A driver of 100 kg rides on a platform behind a small tracked machine. Two of these brackets, 40 a year, hang it from two frame tubes.

Datum: the front bolt, on the tube's axis; rearward and downward are positive.
- The tube is 40 mm square and ends at 90 mm. M10 bolts go through its side at 0 and 65 mm.
- The platform's underside lies 122.5 mm down and runs from 110 to 430 mm. It is flat up to 425 mm, where its rear rim folds down to 155 mm.
- Above the platform, a toe board stands at 106 mm; the bracket must stay in front of it.
- A tray lies 20 mm above the tube's axis.
- Load: 1,000 N, which may rest on one bracket alone when the driver stands at the rear corner.
- Mud and stones from the tracks.

The load sits far behind the bolts, so each bracket is a crank: down in front of the toe board, then back under the platform. In flat plate that is one laser cut without a fold. I take 6 mm S235.

The upright is narrowest at the platform's level, about 53 mm. With the whole 1,000 N at the rear edge, 350 mm behind it, the stress is 350,000 / (6 × 53² / 6) = 125 MPa, against a yield of 235. The rear bolt then sees 1,000 × 430 / 65 = 6.6 kN, which M10 carries.

Under the platform the arm tapers from 57 mm to 22 mm, as the moment fades toward the rear. It runs to within 15 mm of the edge, so the weld supports nearly the full depth. The inner corners are rounded by 20 mm at the front and by 3 mm at the platform. Two 11 mm holes take the bolts. Bracket and platform are welded, then coated.

The model, in build123d:

```python
"""Step arm in side view: x runs rearward and y up from the machine's origin, so the front bolt is at (1530, 360)."""

from functools import cache
from build123d import *

CLEAR = {3: 3.4, 4: 4.5, 5: 5.5, 6: 6.6, 8: 9, 10: 11, 12: 13, 16: 17}  # clearance holes, ISO 273
CROSS_TUBE = (60, 40, 3)
FRAME_Z = 360
RACK_FLOOR = FRAME_Z + CROSS_TUBE[1] / 2
BEARER_TO = 1620
STEP_FROM = 1640
STEP_TO = 1960
STEP_Z = 240
STEP_T = 2.5
STEP_ARM_T = 6
STEP_BOLTS = (1530, 1595)
FENDER_T = 2
FENDER_Y = STEP_FROM - 2 * FENDER_T


def outline(*corners):
    """A face through corners (x, y), or (x, y, radius) where they are rounded."""
    with BuildSketch(mode=Mode.PRIVATE) as face:
        Polygon(*[corner[:2] for corner in corners], align=None)
        for x, y, radius in [corner for corner in corners if len(corner) > 2]:
            fillet(face.vertices().sort_by_distance((x, y, 0))[0], radius)
    return face.sketch


def holes(d, *points):
    with Locations(*points):
        Circle(d / 2, mode=Mode.SUBTRACT)


@cache
def make_step_arm():
    under, top = STEP_Z - STEP_T, RACK_FLOOR - 2
    with BuildPart() as arm:
        with BuildSketch():
            add(outline((STEP_BOLTS[0] - 22, top, 8), (FENDER_Y, top, 10), (FENDER_Y, under, 3), (STEP_TO - 15, under), (STEP_TO - 15, under - 22, 5), (BEARER_TO - 25, under - 62, 30), (STEP_BOLTS[0] + 35, top - 45, 20), (STEP_BOLTS[0] - 22, top - 36, 8)))
            holes(CLEAR[10], *[(y, FRAME_Z) for y in STEP_BOLTS])
        extrude(amount=STEP_ARM_T)
    return arm.part


result = make_step_arm()
```
